A robot's forearm needs its middle: the member between two end collars, 300 a year.

With the lower collar's shoulder as zero, the upper collar's shoulder is at 191 mm. Each collar enters the member with a lap 53.4 mm across and 18 mm long, and is joined to it permanently. M3 screws with 5.5 mm heads, on a 65 mm circle round the same axis, must slide along the outside to reach both collars.

Fully stretched with its load, the arm bends the lower end with 32 N m; the joint below can twist it with 28 N m. Wiring and its plugs run inside and must not chafe. The surface is seen and wiped daily, indoors. Weight here costs lifting capacity at the shoulder.

The screw heads leave 65 − 5.5 = 59.5 mm between them, so a 58 mm tube is about the largest that lets them by, and a large diameter gives the most stiffness for its weight. Drawn 6061 tube with a 2.5 mm wall is light and needs no tooling.

Both ends are bored to 53.5 mm, 19 mm deep, for the collars and a 0.05 mm glue line. The wall there is 2.25 mm, and 32 N m over 5290 mm³ gives 6 MPa, far below what the alloy bears.

Two 4 mm holes, 9 mm from each end, take pins that hold if the glue lets go. They are reamed through tube and collar together after bonding, so they line up. A short taper leads from each seat to the 53 mm bore.

CAD program (build123d, mm):

```python
"""Forearm tube."""

from collections import namedtuple
from types import SimpleNamespace
from build123d import *

FOREARM = 370
MODULE = dict(
    size=("Large", "Small"),
    d=(115, 77), top=(141, 94),  # barrel; crown of the cap
    branch_d=(113, 74), branch_z=(66, 51), branch_x=(67, 49), blend=(9, 8),
    seam_z=(116, 74), seam_slope=(16, 17),  # the cap's seam rises toward the branch
    crown=(33, 22), facet=(32, 22), cap_wall=(2.5, 2), cap_edge=(2.5, 1.5),  # half width of the flat crown; slope beside it
    cap_m=(3, 2.5), cap_boss=(9.6, 7.8), cap_well=(6.2, 5.1),
    button=((40, -24), (18, -19)), button_well=(11, 6), lamps=(((31, 22), (36, 22)), ((15, 20), (19, 20))),
    stem_sunk=(3.5, 1.6),  # a pen works a release button, a finger or a cloth can't: the large stem ends down the hole in its wide well's floor
    vents=(((33, -30),), ((-19, 0), (30, -17))), tick=((8, 3), (6, 2)),  # the cap's pin holes; length and pitch of the zero marks
    flange_d=(112, 73), flange_t=(6, 5),
    face_m=(4, 3), face_n=(12, 12), face_pcd=(102, 65),  # screw ring between modules and links
    spigot=(88, 52), dowel_r=(48, 29), face_tap=(9.5, 7), face_screw=(10, 8),
    dish=(50, 16), dish_z=(7, 4), anchor_z=(7, 0), tube=(15, 9), tube_bore=(13, 8), tube_z=(15, 10),  # cable way
    tube_seal=((15, 21, 3), (9, 13, 3)), tube_ball=((15, 21, 4), (9, 14, 3)), tube_ball_name=("6702-2RS", "679"),  # between rotor shaft and cable tube
    bore=(107, 69), branch_bore=(104, 66), branch_back=(54.5, 35), barrel=(115, 75),  # as cast
    ring_d=(106, 69), ring_z=(7, 5.5), lip=((70, 78, 5), (37, 47, 4)),  # outer clamp ring and output seal
    roller=((60, 90, 13), (30, 55, 10)), roller_z=(12.5, 10), roller_pitch=(74.2, 41.5), roller_d=(4.9, 4),
    clamp_pcd=(98, 62), clamp_n=(12, 8), clamp_z=(32.5, 26), clamp_screw=(25, 20), inner_nip=(0.15, 0.04), shim=(0, 0.1),
    tie_angle=(0, 45), tie_z=(62.5, 51), tie_screw=(55, 45),
    plate_d=(69, 37), plate_t=(3, 2), shoulder=(80, 47), shoulder_z=(38, 24), cup_room=(67, 38),
    gear=(25, 14), spline=(85, 50), spline_w=(10, 6), cam_w=(9, 5.5), spline_z=(51, 40), pitch_d=(63.5, 35.56), cup_l=(21.8, 17.5),
    spline_pcd=(75, 44), spline_n=(16, 8), spline_screw=(16, 12),
    boss=(40, 23), boss_bore=(20, 11), boss_t=(5.3, 3), boss_ring=(2.5, 1.5),  # the cup's boss
    boss_m=(6, 4), boss_n=(8, 6), boss_pcd=(30, 17), boss_screw=(16, 12),
    can_flange=(105, 67), can_d=(90, 67), can_floor=(2.5, 2), can_flat=(45, 27),
    seal=((25, 38, 4), (20, 28, 3)), land=(33, 25), hub=(43, 32),
    ball=((25, 37, 7), (20, 27, 4)), ball_name=("6805", "6704"), washer=((31.4, 36.6, 0.4, 1.6), (23.8, 26.7, 0.25, 0.8)),
    stator=(78, 50), stack=(18, 8), winding=(5, 4), air_gap_d=(58, 35), rim=(2, 1.6), rotor_bore=(46, 26), overhang=(1, 0.5), lead=(1.8, 1.4),
    shaft_bore=(16, 10), shaft_end=(24, 18), flat=(11.3, 8.2), collar=(1, 0.7), clip=((22.9, 1.2), (17, 1.2)),
    pilot=(1.5, 1), rear_d=(100, 67), rear_t=(4.5, 2), rear_lip=(1.4, 1), slot=(9, 7),
    notch_angle=(193, 202), lead_angle=(180, 225),  # where the phase leads leave the can, beside a tie bolt, and where they pass the boards
    brake_z=(105, 72), key_r=(1.5, 1),  # the shaft's shoulder for the brake; corners of the motor encoder hub's bore
    pillar_r=(45, 31), pillar_af=(5.5, 4.5), cap_angles=((60, 141, 219, 300), (180,)), cap_pillar=(29, 18),
    board_angles=((45, 120, 240, 315), (62, 155, 298)), board_pillar=(21, 10), stud=(4, 7), spacer=((6, 4.2), (5.1, 3.5)),
    board_d=(100, 70), board_w=(88, 65), board_x=(39, 22.5), board_gate=(36, 70), eye=((14, 20), (10, 16)), bundle=(6.6, 5.6),
    stack_at=((14, 28), (2, 22)),  # the connector between the two boards
    drop_x=(48.5, 30), drop_z=(88, 69), core=(2.4, 1.6),  # where the harness drops to the branch
    ratio=(120, 100), motor_torque=(1.6, 0.25), gear_torque=((87, 140, 217), (10, 14, 36)),  # the gear's at 2000 rpm, lasting, at peak
    rated=(120, 10), peak=(157, 28), speed=(150, 180),  # the large motor, less 0.15 N m for seals and bearings, through its gear at 70%; the small rated torque is its gear's own
)
L, S = (SimpleNamespace(**{name: pair[k] for name, pair in MODULE.items()}) for k in (0, 1))
PRESS = 0.01
SEAL_LAND = 6
RING_HUB = 5
LAND_W, RETAINER_LAND = 0.9, 0.55  # the can's shoulders over the front bearing and under its retaining ring
RETAINER_T = 0.5
RETAINER_PLAY = 0.1
RING_T = 1
SENSOR_T = 1
SENSOR_AIR = 0.4
HUB_DISC = 0.9
RUN_GAP = 0.5
ENCODER_T = 1
DRIVE_T = 1.6
BOARD_GAP = 3
for m in (L, S):
    m.face_z = m.flange_t + RUN_GAP
    m.roller_top = m.roller_z + m.roller[2]
    m.boss_z = m.spline_z - m.cup_l
    m.shelf_z = m.spline_z + m.spline_w / 2
    m.spline_top = m.spline_z + m.spline_w
    m.cam_top = m.spline_z + m.cam_w
    m.seal_z = m.cam_top + RUN_GAP
    m.floor_z = m.spline_top + m.face_m + RUN_GAP
    m.seal_top = m.seal_z + m.seal[2]
    m.retainer_z = m.seal_top + RETAINER_LAND
    m.front_z, m.groove_top = (m.retainer_z + RETAINER_T + play for play in (RETAINER_PLAY / 2, RETAINER_PLAY))
    m.front_top = m.front_z + m.ball[2]
    m.hub_top = m.front_top + LAND_W
    m.stack_z = m.floor_z + m.can_floor + RUN_GAP + m.winding
    m.magnet_top = m.stack_z + m.stack + m.overhang
    m.back_z = m.magnet_top + m.collar + RUN_GAP
    m.pilot_z = m.stack_z + m.stack + m.winding + RUN_GAP
    m.can_top = m.pilot_z + m.pilot
    m.rear_top = m.can_top + m.rear_t
    m.encoder_z = m.rear_top + m.board_pillar
    m.track_z = m.encoder_z - SENSOR_T - SENSOR_AIR
    m.tube_top = m.track_z - RING_T - HUB_DISC
    m.shaft_z, m.shaft_top = m.spline_z - SEAL_LAND, m.tube_top - RUN_GAP
    m.steady_z = m.shaft_top - RING_HUB - m.tube_ball[2]
    m.drive_z = m.encoder_z + ENCODER_T + BOARD_GAP
    m.drive_top = m.drive_z + DRIVE_T
    m.stem_l = m.top - m.stem_sunk - m.drive_top
    m.pitch, m.clamp_pitch = 360 / m.face_n, 360 / m.clamp_n
    m.seat_d, m.seat_top = m.roller[0] + PRESS * (m is S), m.roller_top - m.inner_nip
    m.ties = [m.tie_angle + 90 * k for k in range(4)]
    m.clamps = [a for a in (m.clamp_pitch * k for k in range(m.clamp_n)) if a not in m.ties]
FORE_D = 58
FORE_WALL = 2.5
FORE_SEAT = 53.5
FORE_LAP = 18
ROOT_COLLAR = 25
WRIST_COLLAR = 54
LAP_PIN = 4
FORE_SPAN = FOREARM - S.branch_z - S.branch_x
L.ports = dict(tube_power=("Large power plug", (0, 13), 270), tube_signal=("Large signal plug", (0, -14), 90),
               branch_power=("Large power plug", (37, 11), 0), branch_signal=("Large signal plug", (37, -9), 0),
               motor=("Large motor plug", (-37, 0), 180), brake=("Brake plug", (-36, -16), 204),
               wrist_power=("Small power plug", (13, -2), 180))  # behind a 5 A fuse; the elbow uses it in place of tube_power
S.ports = dict(tube_power=("Small power plug", (0, 10), 270), tube_signal=("Small signal plug", (1, -10.5), 90),
               branch_power=("Small power plug", (21.5, 10.5), 0), branch_signal=("Small signal plug", (21, -9), 0),
               motor=("Small motor plug", (-17, -17), 225), brake=("Brake plug", (21.5, 2), 0))
Metric = namedtuple("Metric", "pitch clear sink head key button dome")
METRIC = {2: Metric(0.4, 2.4, 4.2, 3.8, 1.5, 0, 0), 2.5: Metric(0.45, 2.9, 5, 4.5, 2, 4.7, 1.4), 3: Metric(0.5, 3.4, 6, 5.5, 2.5, 5.7, 1.65),
          4: Metric(0.7, 4.5, 7.5, 7, 3, 7.6, 2.2), 5: Metric(0.8, 5.5, 9.5, 8.5, 4, 0, 0), 6: Metric(1, 6.6, 11, 10, 5, 0, 0), 8: Metric(1.25, 9, 14, 13, 6, 0, 0)}
UNDER = (Align.CENTER, Align.CENTER, Align.MAX)
Holes = namedtuple("Holes", "mouths out d depth kind through", defaults=("drill", False))


def drilled_depth(row):
    return row.depth + 2.5 * METRIC[row.d].pitch


def drill(rows):
    for row in rows:
        with Locations(*[Plane(mouth, z_dir=row.out) for mouth in row.mouths]):
            if row.kind == "sink":
                Cone(row.d / 2 - row.depth, row.d / 2, row.depth, align=UNDER, mode=Mode.SUBTRACT)
            else:
                Cylinder(row.d / 2, row.depth, align=UNDER, mode=Mode.SUBTRACT)
            if row.kind == "tap" and not row.through:
                Cylinder((row.d - METRIC[row.d].pitch) / 2, drilled_depth(row), align=UNDER, mode=Mode.SUBTRACT)


def chamfered(section):
    """The corners (radius, z) of a turned section given as (diameter, z) or (diameter, z, chamfer)."""
    points, corners = [Vector(p[0] / 2, p[1]) for p in section], []
    for k, p in enumerate(points):
        if len(section[k]) > 2:
            corners += [p + (points[n % len(points)] - p).normalized() * section[k][2] for n in (k - 1, k + 1)]
        else:
            corners.append(p)
    return [(p.X, p.Y) for p in corners]


def half(section):
    with BuildSketch(Plane.XZ) as sketch:
        Polygon(*chamfered(section), align=None)
    return sketch.sketch


def lap_holes(d, wall, *heights):
    """Reamed through tube and collar together, once the link has cured in its fixture; the pins hold if the glue lets go."""
    return [Holes([(side * d / 2, 0, z) for z in heights], (side, 0, 0), LAP_PIN, wall + 0.5, "ream", True) for side in (1, -1)]


def tube_section(d, wall, seat, lap, length):
    bore, deep = d - 2 * wall, lap + 1
    return [(seat, 0, 0.4), (d, 0, 0.3), (d, length, 0.3), (seat, length, 0.4), (seat, length - deep), (bore, length - deep - 1), (bore, deep + 1), (seat, deep)]


FORE_TUBE_L = FORE_SPAN - ROOT_COLLAR - WRIST_COLLAR
FORE_TUBE_SECTION = tube_section(FORE_D, FORE_WALL, FORE_SEAT, FORE_LAP, FORE_TUBE_L)
FORE_TUBE_PINS = lap_holes(FORE_D, FORE_WALL, FORE_LAP / 2, FORE_TUBE_L - FORE_LAP / 2)

with BuildPart() as part:
    revolve(half(FORE_TUBE_SECTION), Axis.Z)
    drill(FORE_TUBE_PINS)

result = part.part
```
